Three of our drone's six rotors turn anticlockwise seen from above. For those, we need the part that joins the propeller to the motor.

Datum is the top face of the motor's bell. A round shaft head, 4.45 mm across, stands 1 mm proud of it at the centre. Three M2 threads lie around it at a radius of 5.25 mm, evenly spaced; the screws have heads 3.8 across and 2 high. The propeller's hub is 18.5 mm across and 8 thick, with a 5.1 mm bore, and its underside must be 3.5 mm above the bell. On top of it go a 2.3 mm washer and a 5 mm high M5 nut.

Thrust reaches 6.3 N and torque 0.1 N m, at up to 7,800 rpm, so it must run true. The nut must not work loose in flight. That makes 6,000 a year.

Running true decides the process: bore, seat and stud are turned about one axis from 6061-T6 bar, then anodised. A 4.5 mm bore, 1.3 mm deep, centres the part on the shaft head, so the screws needn't do that.

The flange is 15 mm across and 3.5 thick. Its three screws sit in pockets, open to the rim, with a 1.4 mm floor. The 2 mm heads then end 0.1 mm below the top, and the propeller lies flat over them. Each screw takes only 0.1 / (3 x 0.00525) = 6.3 N of the torque.

The M5 stud stands 20 mm above the flange. Hub, washer and nut use 15.3, which leaves 4.7 to spare. Only the top 12.5 mm is threaded, so the hub sits almost wholly on plain shank. The thread is right-handed: on an anticlockwise rotor, the propeller's drag then tightens the nut.

The part in CadQuery (millimetres):

```python
"""Right-hand adapter. z = 0 is the motor's seat on its arm; the top face of the bell, the brief's datum, is at z = 21."""

import math
import cadquery as cq

LEAD_IN = 0.3  # the chamfer at the mouth of a close bore
M2_CLEAR = 2.2
BELL_TOP = 21
ADAPTER_D, ADAPTER_SCREW_R, ADAPTER_FLOOR, ADAPTER_POCKET = 15, 5.25, 1.4, 4.2
ADAPTER_HOLES = [(ADAPTER_SCREW_R * math.cos(math.radians(a)), ADAPTER_SCREW_R * math.sin(math.radians(a))) for a in (30, 150, 270)]
PROP_Z = 24.5
STUD_D = 5
STUD_TOP = 44.5
SHAFT_TOP = 22


def radii(*corners):
    return [(d / 2, z) for d, z in corners]


ADAPTER_PILOT = 4.5
ADAPTER_PROFILE = radii(
    (ADAPTER_PILOT, BELL_TOP + LEAD_IN), (ADAPTER_PILOT + 2 * LEAD_IN, BELL_TOP), (ADAPTER_D, BELL_TOP), (ADAPTER_D, PROP_Z),
    (STUD_D, PROP_Z), (STUD_D, STUD_TOP - 0.6), (STUD_D - 1.2, STUD_TOP), (0, STUD_TOP),  # stud
    (0, SHAFT_TOP + 0.3), (ADAPTER_PILOT, SHAFT_TOP + 0.3))


def make_propeller_adapter():
    adapter = cq.Workplane("XZ").polyline(ADAPTER_PROFILE).close().revolve(360, (0, 0, 0), (0, 1, 0))
    pockets = (
        cq.Workplane("XY", origin=(0, 0, BELL_TOP + ADAPTER_FLOOR))
        .polarArray(ADAPTER_SCREW_R + 2, 30, 360, len(ADAPTER_HOLES))
        .slot2D(4 + ADAPTER_POCKET, ADAPTER_POCKET)
        .extrude(5)
    )
    holes = (
        cq.Workplane("XY", origin=(0, 0, BELL_TOP))
        .pushPoints(ADAPTER_HOLES)
        .circle(M2_CLEAR / 2)
        .extrude(PROP_Z - BELL_TOP)
    )
    return adapter.cut(pockets).cut(holes)


result = make_propeller_adapter()
```
